- Middle layer of a sandwich strip that hangs from an aircraft's body rod and carries its gear train. A 0.15 mm skin is glued to each face, 0.8 mm apart.
- Datum: where the strip's centre line crosses the rod's axis. Distances run down the strip, which leans 12.5° from square to the rod.
- Rod: 0.7 mm diameter; the core's top edge lies along its underside.
- Motor nose, 1.58 mm diameter, at 2.9 mm.
- Fixed axle, 0.68 mm, at 10.1 mm.
- Crankshaft bush, 1.48 mm, at 17.3 mm.
- The skins are 3.4 mm wide and end at 19.1 mm.
- Load: up to 2.5 N along the strip, carried mainly by the skins.
- As light as possible; five a year.

The skins carry the load. The core keeps them 0.8 mm apart and backs the three seats, so it should be light rather than strong. Cedar sheet does that, and a router cuts the outline and bores from one flat blank.

The seats are 1.6, 0.7 and 1.5 mm, only 0.02 mm over their parts, because they set the gears' centres at 7.2 mm. The largest leaves 0.9 mm of wood on each side.

Between the seats there is nothing to hold, so two slots of 2.9 × 1.9 mm take out weight and leave 0.75 mm rails for the skins to bond to. The top edge is cut at the 12.5° lean and lies along the rod's underside. The foot ends 1.05 mm below the bush's seat, with corners rounded to 0.6 mm.

The model, in OpenSCAD:

```openscad
// Lower core.

$fn = 96;

ROD_D = 0.7;
FRAME_LEAN = 12.5;
FRAME_W = 3.4;
FRAME_FOOT = 19.1;
FOOT_R = 0.6;
CORE_T = 0.8;
WINDOW_W = 1.9;
WINDOW_L = 2.9;
WINDOWS = [7.3, 13.2];
MODULE = 0.3;
PINION_TEETH = 8;
WHEEL_TEETH = 40;
CENTRES = MODULE * (PINION_TEETH + WHEEL_TEETH) / 2;
MOTOR_AT = 2.9;
AXLE_AT = MOTOR_AT + CENTRES;
CRANK_AT = MOTOR_AT + 2 * CENTRES;
AXLE_SEAT = 0.7;
BUSH_SEAT = 1.5;
MOTOR_SEAT = 1.6;

// The two ends of a line across the strip, parallel to the rod at that height.
function level(height) = [
    for (x = [-FRAME_W / 2, FRAME_W / 2])
        [x, -(height + x * sin(FRAME_LEAN)) / cos(FRAME_LEAN)]
];

FRAME_BORES = [[MOTOR_AT, MOTOR_SEAT], [AXLE_AT, AXLE_SEAT], [CRANK_AT, BUSH_SEAT]];

module window() {
    hull()
        for (side = [-1, 1])
            translate([0, side * (WINDOW_L - WINDOW_W) / 2])
                circle(d = WINDOW_W);
}

// The strip from that height down to its foot, with the windows and bores below the rod.
module frame_strip(top) {
    difference() {
        hull() {
            polygon(concat(level(top), [
                [FRAME_W / 2, FRAME_FOOT - FOOT_R],
                [-FRAME_W / 2, FRAME_FOOT - FOOT_R]
            ]));
            for (side = [-1, 1])
                translate([side * (FRAME_W / 2 - FOOT_R), FRAME_FOOT - FOOT_R])
                    circle(r = FOOT_R);
        }
        for (at = WINDOWS)
            translate([0, at])
                window();
        for (bore = FRAME_BORES)
            translate([0, bore[0]])
                circle(d = bore[1]);
    }
}

linear_extrude(height = CORE_T)
    frame_strip(-ROD_D / 2);
```
